Design the rear cover that keeps water and dust (IP55) off a servo motor's encoder. Datum: the cover's open rim, distances rearward, angles from the lead side toward the top. A 1.3 mm compressed gasket lies between rim and housing.

- Housing end: 38.9 mm square. A key must pass the corners at 45° and 225° to 7 mm screw heads on a 46 mm circle.
- Inside: encoder 29 mm in diameter, plug to 11.2 mm, wire loop to 17 mm.
- Cable: grommet for a 7.5 mm hole at 11.2 mm, lead side.
- Fixing: two M3 screws in 4.2 mm metal sleeves, 36 mm circle, 120° and 300°. The sleeves are set in sealing adhesive and end at 20.3 mm, under 7 x 0.5 mm sealing washers with a nitrile film and heads 5.6 x 2.4 mm, which mustn't stand proud.
- The gasket must also close two 5.8 mm bolt pockets, 44 mm circle, 135° and 315°.

Total depth up to 26 mm, 90 °C, 30,000 a year.

At 90 °C and with a gasket to keep pressed, I choose PBT-GF30 for its stiffness when warm. It is moulded with 1.8 mm walls and parted at the rim; one slide forms the cable hole.

The outside starts at 38.8 mm square, just inside the housing, and tapers by 2° to about 37.2 mm. Both relieved corners run the full 23.2 mm depth, so the key passes.

Each screw sits in a notch 2.9 mm deep, the sum of washer and head. The notch is 7.4 mm wide, and its edge would lie 19.3 mm from the centre line, beyond the 18.6 mm wall. So I run it out through the side instead of leaving a sliver.

The sleeve holes are 4.3 mm at the screw end and widen toward the rim, which lets their cores draw. The sleeves carry the clamping force. Their adhesive closes the gap round them, and the sealing washers keep water from passing along the screws. Ribs reach the rim round the two bolt pockets and press the gasket there, where the outer wall alone would leave it loose.

The part in CadQuery (millimetres):

```python
"""Encoder cap.

The open rim is at z = 0 and the cap runs rearward, toward -z; x points to the lead side, y to the top.
The Z_ constants count from the motor's mounting face, so the cable hole lies at Z_CABLE - Z_CAP = -11.2."""

from math import cos, radians, sin
import cadquery as cq

SIDE = 40
RELIEF, RELIEF_R = 8, 5.5  # two opposite corners make way for the flange screws
BRACKET_L, FRAME_L, PLATE_L, HOUSING_L, GASKET_FITTED, CAP_L = 9, 55, 5.5, 45, 1.3, 23.2
Z_FRAME = -BRACKET_L
Z_PLATE = Z_FRAME - FRAME_L
Z_HOUSING = Z_PLATE - PLATE_L
Z_GASKET = Z_HOUSING - HOUSING_L
Z_CAP = Z_GASKET - GASKET_FITTED
SWING = 58  # a diameter that clears the corners
TIE_CIRCLE = 44
TIE_ANGLE = 135
TIE_HEAD_D = 5.8
CAP_INSET, CAP_DRAFT, CAP_WALL, CAP_CORNER_R, CAP_EDGE_R, CAP_END_R = 0.6, 2, 1.8, 3, 2.4, 1.5
CAP_CIRCLE = 36
CAP_ANGLE = 120
NOTCH_W, NOTCH_DEPTH, NOTCH_LIP_R = 7.4, 2.9, 0.5
CAP_RIB = 1.1
CAP_BOSS_D = 6.4
CAP_HOLE = 4.3
Z_CABLE = -127
CABLE_HOLE = 7.5


def polar(radius, angle):
    return radius * cos(radians(angle)), radius * sin(radians(angle))


def circle_of(diameter, count, angle=0):
    return [polar(diameter / 2, angle + k * 360 / count) for k in range(count)]


TIES = circle_of(TIE_CIRCLE, 2, TIE_ANGLE)
CAP_SCREWS = circle_of(CAP_CIRCLE, 2, CAP_ANGLE)


def outline(inset, corner_r, edge_r):
    """The body's cross-section, set in from the 40 mm square."""
    half = SIDE / 2 - inset
    relief = cq.Sketch().rect(2 * RELIEF, 2 * RELIEF).vertices().fillet(RELIEF_R).reset()
    return (
        cq.Sketch()
        .rect(2 * half, 2 * half)
        .push([(half, half), (-half, -half)])
        .face(relief, mode="s")
        .reset()
        .vertices(">(1,1,0) or <(1,1,0)")
        .fillet(edge_r)
        .reset()
        .vertices(">(1,-1,0) or <(1,-1,0)")
        .fillet(corner_r)
        .reset()
    )


def screw_bays(width, screws=CAP_SCREWS):
    """Slots that run from the screws out through the upper and the lower face."""
    reach = abs(screws[0][1])
    return (
        cq.Workplane("XY", origin=(0, 0, -CAP_L))
        .pushPoints([(x, 1.5 * y) for x, y in screws])
        .slot2D(reach + width, width, 90)
    )


def cap_skin(wall=0):
    return (
        cq.Workplane("XY")
        .placeSketch(outline(CAP_INSET + wall, CAP_CORNER_R - wall / 2, CAP_EDGE_R - wall / 4))
        .extrude(-(CAP_L - wall), taper=CAP_DRAFT)
        .faces("<Z")
        .edges()
        .fillet(CAP_END_R - wall / 4)
    )


def cap_room():
    """The hollow of the cap, which leaves two bosses, the floors of their notches and a rib round each tie bolt."""
    tie_heads = cq.Workplane("XY").pushPoints(TIES).circle(TIE_HEAD_D / 2).extrude(-CAP_L, taper=0.5)
    ribs = screw_bays(TIE_HEAD_D + 2 * CAP_RIB + 0.4, TIES).extrude(CAP_L, taper=0.5).cut(tie_heads)
    return (
        cap_skin(CAP_WALL)
        .cut(ribs)
        .cut(screw_bays(CAP_BOSS_D + 0.4).extrude(CAP_L, taper=0.5))
        .cut(screw_bays(NOTCH_W + 2 * CAP_WALL).extrude(NOTCH_DEPTH + CAP_WALL, taper=CAP_DRAFT))
    )


def cap_notches():
    """The screw heads lie in these; their lips are rounded."""
    return (
        cq.Workplane("XY", origin=(0, 0, -CAP_L))
        .circle(SWING)
        .extrude(-1)
        .union(screw_bays(NOTCH_W).extrude(NOTCH_DEPTH, taper=CAP_DRAFT))
        .edges()
        .filter(lambda e: abs(e.Center().z + CAP_L) < 0.01 and e.Length() < SWING)
        .fillet(NOTCH_LIP_R)
    )


def sleeve_bores():
    seat = -CAP_L + NOTCH_DEPTH
    return (
        cq.Workplane("XY", origin=(0, 0, seat))
        .pushPoints(CAP_SCREWS)
        .circle(CAP_HOLE / 2)
        .extrude(-seat, taper=-0.5)
    )


cable_hole = (
    cq.Workplane("YZ", origin=(SIDE / 2, 0, Z_CABLE - Z_CAP))
    .circle(CABLE_HOLE / 2)
    .extrude(-4)
)

result = (
    cap_skin()
    .cut(cap_room())
    .cut(cap_notches())
    .cut(sleeve_bores())
    .cut(cable_hole)
)
```
